Close the rear of a 1 kW servo motor, hold its rear bearing and house its encoder. Datum: shaft axis; z rearward from the flange face, x up, y toward the sockets. "×4" means repeated by quarter turns.

- Housing: 80 mm square, ends at z = 86, bore 75.5; M4 threads (−21.5, 36) ×4; 2 mm dowel (15.5, −37.3).
- Winding: potted up to z = 80.6, bore 49.4. Its leads cross at +y, up to z = 82; between 180 and 250° they arch to z = 85.3.
- Bearing: 35 x 11, front face z = 75.5. Its clamp has M3 threads at radius 20.5, at 45, 165, 285°.
- Encoder carrier: floor z = 90, register 25, M3 screws at radius 23, at 135 and 315°.
- Cover: seat z = 99.5, O-ring 61 x 1.5, M2 screws (−12.3, 35) ×4.
- Encoder socket: seat y = 39.7, centre x = 21, z = 92.8; M1.6 screws at x ± 9, M2 on 8 (z) by 16.7; wires pass inward.

Bearing load 252 N across, 440 N either way along in a drop. IP67, 110 °C, 30,000 a year.

Three fits must share one axis: housing, bearing and encoder. At 30,000 a year I die-cast the cap in A380 and turn all three in one chucking. The spigot is 75.47 mm, the bearing seat 35.02 and the carrier's register 25.

The bearing thrusts rearward on a shoulder 3.5 mm thick. Its boss starts at z = 75.7, so the ring stands 0.2 mm proud and the clamp presses on the ring, not the boss. Three ribs stiffen the web round it.

A groove in the spigot takes a 1 mm O-ring, squeezed by about a quarter. The cap screws pass outside it, and the cover and socket threads are blind. A notch in the spigot, 11 mm wide at its mouth, clears the leads.

A pocket open to the front keeps the metal round the encoder's room thin. It stops between 28 and 66°, where solid metal surrounds the passage for the encoder's wires. One slide forms that passage.

The model, in build123d:

```python
"""End cap."""

import functools
import math
from build123d import *

FRAME = 80
FLAT = 52.4  # width of each flat between the corner recesses
RECESS_R, RECESS_LEAN, EDGE_R = 5.5, 2.5, 1.0
HOUSING_L = 86
STOCK = 0.5  # left on the castings where they are machined
LEAD_IN, CAST_R = 0.5, 0.6
RIB_T = 2.5
DOWEL_AT = (15.5, -37.3)
DOWEL_DEPTH = 3.5
DOWEL_SLIP_D = 2.03
REAR_BEARING, REAR_BEARING_Z = (15, 35, 11), 75.5  # 6202; it locates the rotor both ways, next to the encoder
REAR_SEAT_END = REAR_BEARING_Z + REAR_BEARING[2]
CLAMP_GAP = 0.2
CLAMP_SCREW_AT, CLAMP_ANGLES, CLAMP_EAR_D, CLAMP_SINK = 20.5, (45, 165, 285), 6.4, 0.5
CAP_END, CAP_DRAFT, CAP_EDGE_R = 101, 1, 0.6
CAP_SCREW_AT, CAP_SCREW_SEAT, NOTCH_R, NOTCH_BEVEL = (-21.5, 36), 93.6, 4.4, 1.1
COVER_SCREW_AT = (-12.3, 35)
COVER_T = 1.5
RIM_W = 1.3
COVER_Z = CAP_END - COVER_T
SPIGOT_D, SPIGOT_BORE, SPIGOT_Z, SPIGOT_NOTCH = 75.47, 70.4, 81, (10, 1.4)
CAP_GROOVE_D = 74
CAP_GROOVE_Z = 83.5
CAP_GROOVE_W = 1.5
COVER_RING, COVER_GROOVE_W, COVER_GROOVE_DEPTH = (61, 1.5), 2.1, 1.2
REAR_SEAT_D, REAR_BOSS_D, REAR_BOSS_Z, CAP_HOLE_D = 35.02, 41, REAR_BEARING_Z + CLAMP_GAP, 25
CAP_RIB_Z, WEB_Z, ROOM_Z, ROOM_D = 83, 87, 90, 57
POCKET_BORE, POCKET_END, CORNER_CORE_D = 62.4, 96, 5.2
HARNESS_BLOCK = (28, 66)  # the angles between which the pocket is left solid
EAR_AT, EAR_ANGLE, EAR_D = 23, 135, 7.4
WAY_DRAFT = 1.5
WAY_R = 1.5
SIGNAL_X, SIGNAL_Z, SIGNAL_SEAT = 21, 92.8, 39.7
SIGNAL_BASE = (12.6, 21.6)
SIGNAL_BASE_R = 2.5
SIGNAL_SCREWS, PLUG_HOLES = 18, (8, 16.7)
SIGNAL_HOLLOW = (5.6, 10)
PAD_RIB = (31.3, 37)
THREADS = {1.6: (0.35, 1.25), 2: (0.4, 1.6), 2.5: (0.45, 2.05), 3: (0.5, 2.5), 4: (0.7, 3.3), 6: (1, 5)}
COVER_TAPS = (2, 4.4, 5.3)
SIGNAL_TAPS = (1.6, 3.7, 4.6)
DOWEL_DRILL, REAM_SHORT = 1.9, 0.6
PLUG_TAPS = (2, 4, 5)  # for the encoder plug's screws
CAP_SCREW_HOLE = 4.5
M3_HOLE = 3.4
M3_SUNK_HEAD = 6.72


def tan(degrees):
    return math.tan(math.radians(degrees))


def turn(point, degrees):
    """A point of the XY plane, turned about the origin."""
    c, s = math.cos(math.radians(degrees)), math.sin(math.radians(degrees))
    return (point[0] * c - point[1] * s, point[0] * s + point[1] * c, *point[2:])


def pinwheel(*points):
    """The points of one side, repeated on all four."""
    return [turn(point, 90 * side) for side in range(4) for point in points]


def rounded_path(corners, closed=False):
    """Lines and arcs through corners, each a place and the radius that rounds it."""
    spots, edges, ends = [Vector(place) for place, _ in corners], [], []
    for k, (spot, (_, radius)) in enumerate(zip(spots, corners)):
        if not radius:
            ends.append((spot, spot))
            continue
        back, ahead = (spots[k - 1] - spot).normalized(), (spots[(k + 1) % len(spots)] - spot).normalized()
        leg = radius / tan(back.get_angle(ahead) / 2)
        ends.append((spot + back * leg, spot + ahead * leg))
    for k, (enter, leave) in enumerate(ends):
        if corners[k][1]:
            edges.append(Edge.make_tangent_arc(enter, spots[k] - enter, leave))
        if closed or k + 1 < len(ends):
            edges.append(Edge.make_line(leave, ends[(k + 1) % len(ends)][0]))
    return Wire(edges)


def outline(corners, plane=Plane.XY):
    """A face on plane, from corners (x, y) or (x, y, radius) that run anticlockwise."""
    return plane * Face(rounded_path([((c[0], c[1], 0), c[2] if len(c) > 2 else 0) for c in corners], closed=True))


def half_section(corners):
    """A face to revolve about Z, from corners (r, z) or (r, z, radius)."""
    return outline(corners, Plane.XZ)


def oblong(size, radius, z=0, grow=0, at=(0, 0)):
    """A rectangle with round corners at height z, grown on every side."""
    x, y = size[0] / 2 + grow, size[1] / 2 + grow
    return outline([(at[0] + i * x, at[1] + j * y, radius) for i, j in ((1, 1), (-1, 1), (-1, -1), (1, -1))], Plane.XY.offset(z))


def tapped_hole(thread, depth, drilled):
    """A blind tapped hole with its drill's point; it goes down from the origin."""
    core = THREADS[thread][1] / 2
    return Solid.revolve(half_section([(0, 0), (0, -drilled - core / tan(59)), (core, -drilled), (core, -depth), (thread / 2, -depth), (thread / 2, 0)]), 360, Axis.Z)


def dowel_hole(diameter):
    """A reamed hole, with the drilled end that the reamer stops short of; it goes down from the origin."""
    core, drilled = DOWEL_DRILL / 2, DOWEL_DEPTH + REAM_SHORT
    return Solid.revolve(half_section([(0, 0), (0, -drilled - core / tan(59)), (core, -drilled), (core, -DOWEL_DEPTH), (diameter / 2, -DOWEL_DEPTH), (diameter / 2, 0)]), 360, Axis.Z)


def grid(size):
    return [(i * size[0] / 2, j * size[1] / 2) for i in (-1, 1) for j in (-1, 1)]


def on_flat(x, y, z):
    """A plane on the socket side: its x runs to the rear, its y up and its z out of the flat."""
    return Plane(origin=(x, y, z), x_dir=(0, 0, 1), z_dir=(0, 1, 0))


SIGNAL_PLANE = on_flat(SIGNAL_X, SIGNAL_SEAT, SIGNAL_Z)
CORNER_CORES = pinwheel((-CAP_SCREW_AT[0], CAP_SCREW_AT[1] - 0.3))[1:]
EARS = [turn((EAR_AT, 0), EAR_ANGLE + 180 * k) for k in range(2)]
CLAMP_SCREWS = [turn((CLAMP_SCREW_AT, 0), angle) for angle in CLAMP_ANGLES]


def frame_section(z, deeper=0):
    """The square section with its four corner recesses, which clear the mounting bolts."""
    edge, half = FLAT / 2 - deeper, FRAME / 2
    root = (edge + half * tan(RECESS_LEAN)) / (1 + tan(RECESS_LEAN))
    return outline(pinwheel((half, edge, EDGE_R), (root, root, RECESS_R + deeper), (edge, half, EDGE_R)), Plane.XY.offset(z))


def cover_outline(z, inset):
    """The sunk field inside the cap's rim, which dodges the recesses and the screw notches."""
    half, edge = FRAME / 2 - 0.3 - inset, FLAT / 2 + 0.3 - inset
    side, floor = CAP_SCREW_AT[0] + NOTCH_R + 0.3 + inset, CAP_SCREW_AT[1] - NOTCH_R - 0.3 - inset
    return outline(pinwheel((edge, edge, 3.5), (edge, half, 1.2), (side, half, 1.5), (side, floor, NOTCH_R + inset), (-edge, floor, 0.8)), Plane.XY.offset(z))


def harness_way():
    """The passage from the encoder socket into the encoder's room."""
    return extrude(SIGNAL_PLANE * oblong(SIGNAL_HOLLOW, WAY_R), amount=-27, taper=WAY_DRAFT, mode=Mode.PRIVATE)


def signal_seat():
    """What is taken off the drafted flat to give the encoder socket a level seat."""
    return extrude(SIGNAL_PLANE * oblong((SIGNAL_BASE[0] + 4, SIGNAL_BASE[1] + 4), SIGNAL_BASE_R, grow=0.2, at=(-2, 2)), amount=30, mode=Mode.PRIVATE)


@functools.cache
def cap_skin():
    """The outside of the cap, from its joint with the housing to its rim."""
    with BuildPart() as skin:
        extrude(frame_section(HOUSING_L - STOCK), amount=CAP_END - HOUSING_L + STOCK, taper=CAP_DRAFT)
        fillet(skin.edges().group_by(Axis.Z)[-1], CAP_EDGE_R)
        # Pad under the encoder socket, and the rib that runs on from it
        x, y = SIGNAL_BASE[0] / 2, SIGNAL_BASE[1] / 2
        extrude(outline([(x, 0), (x, y - 0.15, SIGNAL_BASE_R), (-x, y + 0.15, SIGNAL_BASE_R), (-x, 0)], SIGNAL_PLANE), amount=-15)
        extrude(outline([(SIGNAL_X, 24), (PAD_RIB[0], 24), (*PAD_RIB, 1), (SIGNAL_X, PAD_RIB[1])], Plane.XY.offset(SIGNAL_Z)), amount=CAP_END - SIGNAL_Z, taper=CAP_DRAFT)
        add(signal_seat(), mode=Mode.SUBTRACT)
        # Notches for the four screws
        side, floor = CAP_SCREW_AT[0] + NOTCH_R, CAP_SCREW_AT[1] - NOTCH_R
        notch = outline([(side, floor, NOTCH_R), (side, 45), (-31, 45), (-31, floor)], Plane.XY.offset(CAP_SCREW_SEAT))
        edge = NOTCH_BEVEL - FLAT / 2
        bevel = outline([(edge + 0.2, CAP_SCREW_SEAT + 0.2), (edge - 3, CAP_SCREW_SEAT + 0.2), (edge - 3, CAP_SCREW_SEAT - 3)], Plane.XZ.offset(-floor))
        cutters = [extrude(notch, amount=CAP_END - CAP_SCREW_SEAT + 1, taper=-2, mode=Mode.PRIVATE), extrude(bevel, amount=12, dir=(0, 1, 0), mode=Mode.PRIVATE)]
        with PolarLocations(0, 4):
            add(cutters, mode=Mode.SUBTRACT)
    return skin.part


@functools.cache
def cap_front_hollow():
    """The pocket round the encoder's room, open to the motor; solid metal stays round the harness way."""
    with BuildPart() as hollow:
        inner, outer = POCKET_BORE / 2, SPIGOT_BORE / 2
        revolve(half_section([(0, SPIGOT_Z - 1), (outer + 0.05, SPIGOT_Z - 1), (outer - 0.6, POCKET_END, 1), (inner + 0.5, POCKET_END, 1), (inner, WEB_Z, 1), (0, WEB_Z)]), Axis.Z)
        block = [turn((radius, 0), angle) for radius, angle in ((inner - 4, HARNESS_BLOCK[0]), (outer + 6, HARNESS_BLOCK[0]), (outer + 6, HARNESS_BLOCK[1]), (inner - 4, HARNESS_BLOCK[1]))]
        extrude(outline(block, Plane.XY.offset(WEB_Z)), amount=POCKET_END - WEB_Z + 1, taper=-3, mode=Mode.SUBTRACT)
    return hollow.part


@functools.cache
def encoder_room():
    with BuildPart() as room:
        revolve(half_section([(0, ROOM_Z), (ROOM_D / 2 - 0.5, ROOM_Z, 1), (ROOM_D / 2 + 0.1, CAP_END), (0, CAP_END)]), Axis.Z)
    return room.part


@functools.cache
def cap_casting():
    """The cap as it leaves the die, with stock on spigot, joint face and bearing seat."""
    with BuildPart() as casting:
        add(cap_skin())
        # Spigot, notched over the leads; bearing boss with its ears and ribs, and the bosses for the carrier's screws
        spigot, boss, seat, front = SPIGOT_D / 2 + STOCK, REAR_BOSS_D / 2, REAR_SEAT_D / 2 - STOCK, REAR_BOSS_Z - STOCK
        revolve(half_section([(0, SPIGOT_Z - STOCK), (spigot - 0.1, SPIGOT_Z - STOCK), (spigot + 0.1, HOUSING_L), (0, HOUSING_L)]), Axis.Z)
        add(cap_front_hollow(), mode=Mode.SUBTRACT)
        half, top = SPIGOT_NOTCH[0] / 2, SPIGOT_Z + SPIGOT_NOTCH[1]
        extrude(outline([(half + 1, SPIGOT_Z - 1), (half, top, 1), (-half, top, 1), (-half - 1, SPIGOT_Z - 1)], Plane.XZ), amount=FRAME / 2, dir=(0, 1, 0), mode=Mode.SUBTRACT)
        revolve(half_section([(0, front), (boss, front, 0.8), (boss + 0.5, WEB_Z - 1), (boss + 1.5, WEB_Z), (0, WEB_Z)]), Axis.Z)
        with Locations([(x, y, front) for x, y in CLAMP_SCREWS]):
            Cone(CLAMP_EAR_D / 2, CLAMP_EAR_D / 2 + 0.4, WEB_Z - front, align=(Align.CENTER, Align.CENTER, Align.MIN))
        with BuildSketch(Plane.XY.offset(WEB_Z)):
            with Locations(EARS):
                Circle(EAR_D / 2)
            with PolarLocations(boss + 4, len(CLAMP_ANGLES), CLAMP_ANGLES[0]):
                Rectangle(10, RIB_T)
        extrude(amount=CAP_RIB_Z - WEB_Z, taper=4)
        hole = CAP_HOLE_D / 2 - STOCK
        revolve(half_section([(0, front), (seat + 0.25, front), (seat - 0.3, REAR_SEAT_END - STOCK, CAST_R), (hole + 0.1, REAR_SEAT_END - STOCK), (hole - 0.1, ROOM_Z), (0, ROOM_Z)]), Axis.Z, mode=Mode.SUBTRACT)
        # The encoder's room, the cover's field and its O-ring groove
        add(encoder_room(), mode=Mode.SUBTRACT)
        extrude(cover_outline(COVER_Z, RIM_W), amount=COVER_T, mode=Mode.SUBTRACT)
        middle, half, floor = sum(COVER_RING) / 2, COVER_GROOVE_W / 2, COVER_Z - COVER_GROOVE_DEPTH
        revolve(half_section([(middle - half + 0.1, floor), (middle + half - 0.1, floor), (middle + half, COVER_Z), (middle - half, COVER_Z)]), Axis.Z, mode=Mode.SUBTRACT)
        add(harness_way(), mode=Mode.SUBTRACT)
        # Cores in the three free corners, and cored leads for the screw holes
        with BuildSketch(Plane.XY.offset(HOUSING_L - STOCK)):
            with Locations(CORNER_CORES):
                Circle(CORNER_CORE_D / 2)
        extrude(amount=POCKET_END - HOUSING_L + STOCK, taper=3, mode=Mode.SUBTRACT)
        with BuildSketch(Plane.XY.offset(CAP_SCREW_SEAT)):
            with Locations(pinwheel(CAP_SCREW_AT)):
                Circle(CAP_SCREW_HOLE / 2 - 0.2)
        extrude(amount=HOUSING_L - STOCK - CAP_SCREW_SEAT, taper=3, mode=Mode.SUBTRACT)
    return casting.part


with BuildPart() as cap:
    add(cap_casting())
    # Joint face, and the spigot with its O-ring groove
    spigot, groove = SPIGOT_D / 2, CAP_GROOVE_D / 2
    revolve(half_section([
        (SPIGOT_BORE / 2 - 1, SPIGOT_Z - 2), (60, SPIGOT_Z - 2), (60, HOUSING_L), (spigot, HOUSING_L), (spigot, CAP_GROOVE_Z + CAP_GROOVE_W), (groove, CAP_GROOVE_Z + CAP_GROOVE_W),
        (groove, CAP_GROOVE_Z), (spigot, CAP_GROOVE_Z), (spigot, SPIGOT_Z + 0.3), (spigot - 0.3, SPIGOT_Z), (SPIGOT_BORE / 2 - 1, SPIGOT_Z)]), Axis.Z, mode=Mode.SUBTRACT)
    # The boss's face, the bearing seat, the carrier's register, and the holes for clamp screws and dowel
    seat, hole, ears = REAR_SEAT_D / 2, CAP_HOLE_D / 2, CLAMP_SCREW_AT + CLAMP_EAR_D
    revolve(half_section([
        (0, REAR_BOSS_Z - 1), (ears, REAR_BOSS_Z - 1), (ears, REAR_BOSS_Z), (seat + LEAD_IN, REAR_BOSS_Z), (seat, REAR_BOSS_Z + LEAD_IN),
        (seat, REAR_SEAT_END), (hole, REAR_SEAT_END), (hole, ROOM_Z), (0, ROOM_Z)]), Axis.Z, mode=Mode.SUBTRACT)
    with Locations([(x, y, ROOM_Z) for x, y in CLAMP_SCREWS]):
        CounterSinkHole(M3_HOLE / 2, M3_SUNK_HEAD / 2 + CLAMP_SINK, ROOM_Z - REAR_BOSS_Z, counter_sink_angle=90)
    with Locations(Location((*DOWEL_AT, HOUSING_L), (180, 0, 0))):
        add(dowel_hole(DOWEL_SLIP_D), mode=Mode.SUBTRACT)
    with BuildSketch(Plane.XY.offset(CAP_SCREW_SEAT)):
        with Locations(pinwheel(CAP_SCREW_AT)):
            Circle(CAP_SCREW_HOLE / 2)
    with BuildSketch(Plane.XY.offset(ROOM_Z)):
        with Locations(EARS):
            Circle(1.5)
    extrude(amount=-8, mode=Mode.SUBTRACT)
    with Locations([(x, y, COVER_Z) for x, y in pinwheel(COVER_SCREW_AT)]):
        add(tapped_hole(*COVER_TAPS), mode=Mode.SUBTRACT)
    with Locations([SIGNAL_PLANE.location * Pos(0, side * SIGNAL_SCREWS / 2) for side in (-1, 1)]):
        add(tapped_hole(*SIGNAL_TAPS), mode=Mode.SUBTRACT)
    with Locations([SIGNAL_PLANE.location * Pos(at) for at in grid(PLUG_HOLES)]):
        add(tapped_hole(*PLUG_TAPS), mode=Mode.SUBTRACT)

result = cap.part
```
